- Side plate that carries a reclining backrest on its sliding bar; one on each side. Datum: recline pivot, x forward, z up.
- Bar's flat outer wall, 8 mm thick: centre at z = −187, height 60 mm, rear end at x = −70.
- Rods with M8 threaded ends meet the plate at (0, 0), the pivot, and (−90, −90), the latch.
- M8 threads are needed for a recline stop at (−81, 0), a clamp lever at (−28, 20) and a strap buckle at (−45, −50).
- The seat rail's end, from z = −222 to −152, must meet the plate at x = 75 as the end stop.
- Load on each plate: 785 N down, 375 mm behind the pivot.
- 600 a year; patients' hands reach it.

The load wants to turn the plate on its bar, so that joint comes first. Two 12 mm dowels at x = −56 and 30 take the moment. They are 86 mm apart: 785 x 362 / 86 plus half the weight is 3.7 kN on the worse one, or 39 MPa in an 8 mm plate. Three M8 screws in a row below only clamp. The dowel holes are reamed through plate and bar together, so both dowels bear.

8 mm 6061-T6 also gives the M8 threads one diameter, and laser cutting gives the outline freely. The plate is 179 mm wide and 303 mm high. It is broad at the bar, and reaches back to hold latch and stop. A rounded nose at x = 75 meets the rail's end.

The outer corners have radii from 14 to 60 mm, and the edges are broken for the hands. A spare M6 thread lies at (13, −88).

The part in FreeCAD (millimetres):

```python
"""Hinge plate. Its origin is the recline pivot; x is forward, y is up (the brief's z), and z runs through the thickness."""

import math
import FreeCAD as App
import Part
from FreeCAD import Vector

SEAT_RAIL_H = 70
SEAT_Z = 572
SEAT_MID = SEAT_Z + SEAT_RAIL_H / 2
SLIDER_X = -331
HINGE_BOLTS = (36, 69, 121)
HINGE_BOLT_Z = 13
HINGE_DOWELS, HINGE_DOWEL_D = (14, 100), 12
HINGE_T = 8
HINGE_PLATE = [(-365, 563, 16), (-197, 563, 18), (-185, 596, 14), (-241, 715, 30), (-244, 866, 32), (-360, 866, 14), (-365, 800, 60)]
PIVOT, LATCH, CLAMP, SIDE_BUCKLE, SPARE_THREAD = (-261, 794), (-351, 704), (-289, 814), (-306, 744), (-248, 706)
SLOT_R = 81
UP = Vector(0, 0, 1)


def outline(points):
    """A face through corners (x, y, radius), each of them rounded."""
    corners = [Vector(x, y, 0) for x, y, r in points]
    arcs = []
    for i, (x, y, r) in enumerate(points):
        corner = corners[i]
        before = (corners[i - 1] - corner).normalize()
        after = (corners[(i + 1) % len(corners)] - corner).normalize()
        half = before.getAngle(after) / 2
        inward = (before + after).normalize()
        start = corner + before * (r / math.tan(half))
        middle = corner + inward * (r / math.sin(half) - r)
        end = corner + after * (r / math.tan(half))
        arcs.append((start, middle, end))
    edges = []
    for i, (start, middle, end) in enumerate(arcs):
        edges.append(Part.Arc(start, middle, end).toShape())
        edges.append(Part.LineSegment(end, arcs[(i + 1) % len(arcs)][0]).toShape())
    return Part.Face(Part.Wire(edges))


def holes(points, out, d, depth):
    """Holes that start at the points, on a face that looks toward out."""
    return [Part.makeCylinder(d / 2, depth, p, -out) for p in points]


def tapped(points, out, d, depth):
    return holes(points, out, d, depth)


def dowelled(points, out, d, depth):
    """Dowel holes that are drilled and reamed through two pieces at once, after these are screwed together."""
    return holes(points, out, d, depth)


HINGE_SCREWS = [(SLIDER_X + x, SEAT_MID - HINGE_BOLT_Z) for x in HINGE_BOLTS]
STOP_SCREW = (PIVOT[0] - SLOT_R, PIVOT[1])
HINGE_PINS = [(SLIDER_X + x, SEAT_MID) for x in HINGE_DOWELS]

here = lambda points: [Vector(x - PIVOT[0], z - PIVOT[1], HINGE_T) for x, z in points]
plate = outline([(x - PIVOT[0], z - PIVOT[1], r) for x, z, r in HINGE_PLATE]).extrude(UP * HINGE_T)
cuts = holes(here([PIVOT, LATCH, *HINGE_SCREWS]), UP, 8.5, HINGE_T)
cuts += dowelled(here(HINGE_PINS), UP, HINGE_DOWEL_D, HINGE_T)  # the dowels end flush
cuts += tapped(here([STOP_SCREW, CLAMP, SIDE_BUCKLE]), UP, 8, HINGE_T)
cuts += tapped(here([SPARE_THREAD]), UP, 6, HINGE_T)  # a spare, closed by a screw

result = plate.cut(cuts)
Part.show(result)
```
